Five lines to a moving saw lie side by side as a ribbon and run over rollers at the edge of the machine.

- Ribbon: 48 mm wide; a 14 mm power cable in the middle, 8 mm hoses and cables beside it.
- Each roller turns on a fixed steel sleeve, 16 mm in diameter, between two plates 56 mm apart.
- The next roller's axis is 95 mm away at the closest.
- One roller stands beside a moving sheave, 222 mm in diameter, whose axis comes within 160 mm of its own.
- Line tension about 23 N, so up to 46 N on a roller.
- Concrete dust, no lubrication; the lines' sheaths must not be chafed.
- Four a year.

The cable wants the largest roller that fits. With axes 95 mm apart, 90 mm over the flanges leaves a 5 mm gap, and 4 mm beside the sheave. The flanges are 7 mm deep, almost the height of the outer 8 mm lines, so the root is 76 mm. The 14 mm cable then bends at a 45 mm radius, only 3.2 times its diameter. That is far too tight: a power cable that runs over rollers needs about 7.5 times its diameter on the inner side of the bend, 105 mm, and here it gets 38 mm. Its cores would soon break and its 400 V insulation could fail, so it is not enough to replace it as it wears. No roller can cure this with the axes where they are: even without flanges, and touching the next one, it would give the cable less than 48 mm. The root must be 210 mm, which is 224 mm over the flanges, and the axes of the next roller and of the sheave must then be at least 229 mm away. The frame's cross tube is in the way too: it is 60 mm in diameter and lies 133 mm from one roller's axis, where 112 + 30 mm and a 5 mm gap make 147 mm. That is a new layout for this edge of the machine, so the choice is the lead engineer's: make room for rollers of that size, or lead the power cable to the saw another way, with no bend tighter than 105 mm on its inner side. Until that is settled, the roller stays drawn at the 90 mm that fits, and must not be made.

The roller is 55 mm long, with 0.5 mm of play at each plate. Two 3 mm flanges leave a groove of 49 mm for the 48 mm ribbon.

Acetal runs dry on the steel sleeve: 46 N on 16 x 55 mm is only 0.05 MPa. The bore is 16.2 mm. Acetal is also kind to the sheaths. Four pieces are simply turned from bar.

The model, in CadQuery:

```python
"""Guide roller."""

import cadquery as cq

LEAD_IN = 0.5
GUIDE_LOBE = 45
GUIDE_GAP = 56
ROLLER_ROOT, FLANGE_T = 76, 3.5

result = (
    cq.Workplane("XY", origin=(0, 0, 0.5))
    .circle(GUIDE_LOBE)
    .extrude(FLANGE_T - 0.5)
    .faces(">Z")
    .workplane()
    .circle(ROLLER_ROOT / 2)
    .extrude(GUIDE_GAP - 2 * FLANGE_T)
    .faces(">Z")
    .workplane()
    .circle(GUIDE_LOBE)
    .extrude(FLANGE_T - 0.5)
    .faces(">Z")
    .workplane()
    .hole(16.2)
    # a lead-in on every outstanding edge
    .edges("%CIRCLE")
    .filter(lambda e: abs(e.radius() - ROLLER_ROOT / 2) > 0.1)
    .chamfer(LEAD_IN)
)
```
